A spring-loaded locking pin holds a lever in either of two positions, and the user pulls it out 4.5 mm with finger and thumb, then swings the lever by the same hold. Please design what the fingers take hold of.

The pin's 8 mm neck comes out flush with the lever's face and ends in an M6 thread 10 mm long. When the pin is home, this part must rest on the lever and stop the spring from pushing the pin further in. A handwheel's rim turns 26 mm to the side of the pin's axis, starting 43 mm out from the lever. Hands will be oily, and 200 are needed each year.

Two fingers need something long enough to pull and swing by, and the lever needs a flat face to stop against. A plain cylinder has both, but its side is smooth, and oily fingers can slip off it. At a friction of about 0.1, a 40 N pinch between finger and thumb pulls with only 2 × 0.1 × 40 = 8 N. So the grip has a waist 12 mm in diameter and 14 mm long, and the fingers pull behind the rim at its outer end, which stands out 2.5 mm. The rim's flank slopes at 45°, and against it the same pinch holds up to 2 × 40 × (1 + 0.1) / (1 − 0.1) = 98 N. The grip is turned from 11SMnPb30 bar, which cuts quickly and threads cleanly, and chromed last against rust.

The diameter is 17 mm at both ends, so the flat inner end overlaps the 8 mm neck hole by 4 mm all round and makes a firm stop. The length is 26 mm. Even pulled out by 4.5 mm it reaches only 30.5 mm from the lever, short of the handwheel's plane at 43 mm.

The M6 thread is blind and 12 mm deep, so the pin's 10 mm thread goes right in and the base closes on the neck's shoulder before the thread bottoms. The waist leaves 3 mm of steel round the thread. The outer end has a 1.5 mm chamfer for the fingers.

CAD program (CadQuery, mm):

```python
"""Grip."""

import cadquery as cq

PITCH = 1
GRIP_D, GRIP_L = 17, 26
WAIST_D, WAIST_FROM, WAIST_TO = 12, 5.5, 19.5
THREAD_D, THREAD_DEPTH = 6, 12

grip = (
    cq.Workplane("XY")
    .circle(GRIP_D / 2)
    .extrude(GRIP_L)
    .faces("<Z")
    .edges()
    .chamfer(0.5)
    .faces(">Z")
    .edges()
    .chamfer(1.5)
)

# A waist with 45 degree flanks, so that oily fingers pull behind the outer rim.
# The cutting ring reaches 1 mm beyond the grip's side.
reach = (GRIP_D - WAIST_D) / 2 + 1
waist = (
    cq.Workplane("XZ")
    .polyline(
        [
            (WAIST_D / 2, WAIST_FROM),
            (WAIST_D / 2 + reach, WAIST_FROM - reach),
            (WAIST_D / 2 + reach, WAIST_TO + reach),
            (WAIST_D / 2, WAIST_TO),
        ]
    )
    .close()
    .revolve(360, (0, 0, 0), (0, 1, 0))
)

# A blind thread, with its core hole two and a half pitches deeper.
core = THREAD_D - PITCH
floor = THREAD_DEPTH + 2.5 * PITCH
thread = cq.Workplane("XY").circle(THREAD_D / 2).extrude(THREAD_DEPTH)
core_hole = cq.Workplane("XY").circle(core / 2).extrude(floor)

result = grip.cut(waist).cut(thread).cut(core_hole)
```
